Design the cabin that holds food and parcels, 10 kg at most. One design fits both levels and slides in from behind.

Datum: middle of the cabin floor at its open front; sizes run back, sideways and up.
- Wanted room: 390 wide, 300 high, 234 deep, easy to wipe.
- A foam gasket meets the front edge along the floor and into its corners.
- The frame supports it 9 below the floor. Posts leave 398 between them, and the deck above is at 306. Frame legs slope in from 206 out at 212 up to 158 out at 307.
- Back frame 254 back, screws 158 to each side at 60 and 200 up.
- Air ducts behind, 120 to each side, 216 up, with ports 43 above and below; a lamp at 252.
- A removable middle divider. The divider switch, 28 wide and 8 high, is stuck to the outside of the back wall, in the middle and 165 up.
- A screwdriver must reach screws in both sides, 20 and 154 back, 48 and 170 up, and in the ceiling 141 out, 30 and 96 back.

8,000 a year.

Spills and crumbs ask for a tub without joints, so the liner is one ABS moulding, 2.5 mm thick, drawn off forward with 0.7 degrees of draft. The floor corners have a 36 mm radius and the back 26, for wiping.

The ceiling corners have a 100 mm radius. That follows the frame's sloping legs and leaves about 2 mm to them, where a square corner would collide.

Four short runners under the floor take the load to the frame. Four bosses at the back reach the frame. Collars surround the two groups of air slots on each side so that the ducts seal, and small ribs guide the divider.

Twelve 12 mm holes let a driver through to the body's screws, so the liner can stay in when panels come off. They lie across the pull and are drilled in one jig, together with the sprue mark in the back wall. Soft plugs close them.

The model, in FreeCAD:

```python
"""Liner.

Laid out in the robot's coordinates: x to its left, y back, z up, with the lower cabin's open front at y -78 and its floor at z 266.
The result has its origin at the brief's datum, with x to the robot's right, y up and z back.
"""

import math
import FreeCAD as App
import Part
from FreeCAD import Vector

X, Y, Z = Vector(1, 0, 0), Vector(0, 1, 0), Vector(0, 0, 1)
SIDES = (1, -1)  # the robot's left is +x
POST_Y = (-58, 76)
CABIN_W, CABIN_H, CABIN_FLOOR, CABIN_MOUTH, CABIN_BACK, LINER_T = 390, 300, 266, -78, 156, 2.5
PANEL_SCREW_Z = [CABIN_FLOOR + z for z in (48, 170)]  # reached from the cabins, through plugged holes
BACK_Y = 176
DUCT_X, DUCT_Z, DUCT_OFFSET = 120, 216, 43  # the ducts' middle, above the cabin's floor
BOSS_D, PILOT_D, SMALL_BOSS_D, SMALL_PILOT_D, DRAFT = 8.4, 3.3, 6, 2.3, 1  # for 4.2 and 2.9 thread-forming screws


def rod(at, way, d, length, draft=0.0):
    """A pin from a point along a direction; with draft it widens on its way."""
    if draft:
        return Part.makeCone(d / 2, d / 2 + length * math.tan(math.radians(draft)), length, at, way)
    return Part.makeCylinder(d / 2, length, at, way)


def polygon(points):
    """A closed wire through points."""
    return Part.makePolygon([*points, points[0]])


def outline(x, y, half, low, high, r_low, r_high):
    """A rounded rectangle across y, with its own radii for the lower and the upper corners."""
    k = 1 - math.sqrt(0.5)
    left, right = x - half, x + half

    def line(a, b):
        return Part.LineSegment(Vector(a[0], y, a[1]), Vector(b[0], y, b[1])).toShape()

    def arc(a, b, c):
        return Part.Arc(*[Vector(p[0], y, p[1]) for p in (a, b, c)]).toShape()

    return Part.Wire([
        line((right, low + r_low), (right, high - r_high)),
        arc((right, high - r_high), (right - k * r_high, high - k * r_high), (right - r_high, high)),
        line((right - r_high, high), (left + r_high, high)),
        arc((left + r_high, high), (left + k * r_high, high - k * r_high), (left, high - r_high)),
        line((left, high - r_high), (left, low + r_low)),
        arc((left, low + r_low), (left + k * r_low, low + k * r_low), (left + r_low, low)),
        line((left + r_low, low), (right - r_low, low)),
        arc((right - r_low, low), (right - k * r_low, low + k * r_low), (right, low + r_low)),
    ])


def one(shape):
    """The main solid that a cut leaves."""
    return max(shape.Solids, key=lambda s: s.Volume)


LINER_DRAFT, LINER_R, LINER_FOOT, RUNNER_X = 0.7, (36, 100, 26), 9, (37, 120)  # radii: floor corners, ceiling corners, back
LINER_REAR = CABIN_BACK + LINER_T
LINER_SCREWS = [(s * 158, z) for s in SIDES for z in (60, 200)]  # x, and height above the cabin's floor
FITTING_Y = LINER_REAR + 8
DUCT_Y = LINER_REAR + 2
DUCT_W = 54
DUCT_R = 10
DUCT_SCREW = 15
LAMP_Z, LAMP_SCREW_X, LAMP_SLOT = 252, 84, (16, 70, 8)
DIVIDER_T = 3
DIVIDER_MAGNET = (CABIN_BACK - 6, 165)
LINER_GATE = Vector(9, LINER_REAR - 1, CABIN_FLOOR + DIVIDER_MAGNET[1])  # the divider switch covers it
DRIVER_HOLE = 12
PLUG_HEAD = 15.5


def liner_tub(grow, start):
    """The cabin's room, grown by a wall."""
    low, high, half = CABIN_FLOOR, CABIN_FLOOR + CABIN_H, CABIN_W / 2
    back = CABIN_BACK + grow
    ends = []
    for y in (start, back):
        g = grow + (CABIN_MOUTH - y) * math.tan(math.radians(LINER_DRAFT))
        ends.append(outline(0, y, half + g, low - g, high + g, LINER_R[0] + g, LINER_R[1] + g))
    tub = Part.makeLoft(ends, True, True)
    return one(tub.makeFillet(LINER_R[2] + grow, [e for e in tub.Edges if e.CenterOfMass.y > back - 0.01]))


def duct_outline(port, y, grow):
    """The rounded outline round both air ports, at a distance behind the port."""
    half, r = DUCT_W / 2 + grow, DUCT_R + grow
    return outline(port.x, port.y + y, half, port.z - DUCT_OFFSET - half, port.z + DUCT_OFFSET + half, r, r)


def duct_taper(port, start, end, grow, draft=0.012):
    return Part.makeLoft([duct_outline(port, start, grow), duct_outline(port, end, grow - draft * (end - start))], True, True)


def liner_shell():
    floor, slope = CABIN_FLOOR, math.tan(math.radians(LINER_DRAFT))
    bosses, dents = [], [rod(LINER_GATE - Y * 4, Y, 6, 8)]
    for seats, y, d, pilot in ((LINER_SCREWS, BACK_Y, BOSS_D, PILOT_D),
                               ([(s * DUCT_X + t * DUCT_SCREW, DUCT_Z) for s in SIDES for t in SIDES], FITTING_Y, SMALL_BOSS_D, SMALL_PILOT_D),
                               ([(s * LAMP_SCREW_X, LAMP_Z) for s in SIDES], FITTING_Y, SMALL_BOSS_D, SMALL_PILOT_D)):
        for x, z in seats:
            bosses.append(rod(Vector(x, y, floor + z), -Y, d, y - CABIN_BACK - 1, DRAFT))
            dents.append(rod(Vector(x, y + 1, floor + z), -Y, pilot + 0.1, y + 1.5 - LINER_REAR, -0.5))
    for x in (*RUNNER_X, *(-v for v in RUNNER_X)):
        ends = [polygon([Vector(x + s * w, CABIN_MOUTH + run, floor + z + run * slope)
                         for s, z in ((-1, -LINER_FOOT), (1, -LINER_FOOT), (1, -1), (-1, -1))]) for run, w in ((-10, 1.8), (100, 0.7))]
        bosses.append(Part.makeLoft(ends, True, True))
    for side in SIDES:  # a collar round two ports of air slots, and the lamp's windows
        port = Vector(side * DUCT_X, DUCT_Y, floor + DUCT_Z)
        bosses.append(one(duct_taper(port, 0, -24, 0).cut(duct_taper(port, 1, -25, -1.4, -0.012))))
        for s in SIDES:
            for row in range(-3, 3):
                v = s * (DUCT_OFFSET + 7 * row)
                ends = [polygon([port + Vector(a * (18 + g), w, v + b * (2 + g)) for a, b in ((1, -1), (1, 1), (-1, 1), (-1, -1))])
                        for w, g in ((0, 0.1), (-22, -0.15))]
                dents.append(Part.makeLoft(ends, True, True))
        dents.append(Part.makeBox(LAMP_SLOT[1] - LAMP_SLOT[0], LINER_T + 2, LAMP_SLOT[2],
                                  Vector(min(side * LAMP_SLOT[0], side * LAMP_SLOT[1]), CABIN_BACK - 1, floor + LAMP_Z - LAMP_SLOT[2] / 2)))
    gap = DIVIDER_T / 2 + 0.25
    guides = []
    for s in SIDES:
        corners = [(s * (gap + 0.5), CABIN_BACK - 45), (s * (gap + 1.7), CABIN_BACK - 45), (s * (gap + 2.2), CABIN_BACK + 1),
                   (s * gap, CABIN_BACK + 1)]
        guide = Part.Face(polygon([Vector(x, y, floor - 1) for x, y in corners])).extrude(Z * (CABIN_H + 2))
        guides.append(guide.cut(liner_tub(-8, CABIN_MOUTH)))
    outside = one(liner_tub(LINER_T, CABIN_MOUTH - 12).fuse(bosses).removeSplitter())

    # the wall's hidden side, with its edges and guides
    trim = Part.makeBox(800, 300 - CABIN_MOUTH, 1200, Vector(-400, CABIN_MOUTH, 0))
    hidden = trim.cut(liner_tub(0, CABIN_MOUTH - 20)).fuse(guides).removeSplitter()
    return one(outside.common(hidden).cut(dents).removeSplitter())


def driver_holes():
    """Places on the liner's inner face, with the way into the cabin: under the screws that hold the head, and before those of the side panels."""
    slope = math.tan(math.radians(LINER_DRAFT))
    radius, spots = LINER_R[1], []
    for p in HEAD_FEET:  # these lie in the ceiling's round corners
        centre = Vector(math.copysign(CABIN_W / 2 - radius, p.x), p.y, CABIN_FLOOR + CABIN_H - radius)
        lean = math.asin((p.x - centre.x) / radius)
        out = Vector(math.sin(lean), 0, math.cos(lean))
        spots.append((centre + out * math.sqrt(radius**2 - PLUG_HEAD**2 / 4), -out))
    spots += [(Vector(s * CABIN_W / 2, y, z), X * -s) for s in SIDES for y in POST_Y for z in PANEL_SCREW_Z]
    return [(p + way * ((p.y - CABIN_MOUTH) * slope), (way - Y * slope).normalize()) for p, way in spots]


HEAD_LEG_X = 130
HEAD_FOOT_Y = (-60, 30)
HEAD_FEET = [Vector(s * (HEAD_LEG_X + 11), y, 0) for s in SIDES for y in (HEAD_FOOT_Y[0] + 12, HEAD_FOOT_Y[1] - 12)]

liner = liner_shell().cut([rod(p + way * 2, -way, DRIVER_HOLE, 8) for p, way in driver_holes()])
liner = one(liner.removeSplitter())

frame = App.Placement(Vector(0, CABIN_MOUTH, CABIN_FLOOR), App.Rotation(-X, Z, Y, "ZXY"))
result = liner.transformed(frame.inverse().toMatrix())
Part.show(result)
```
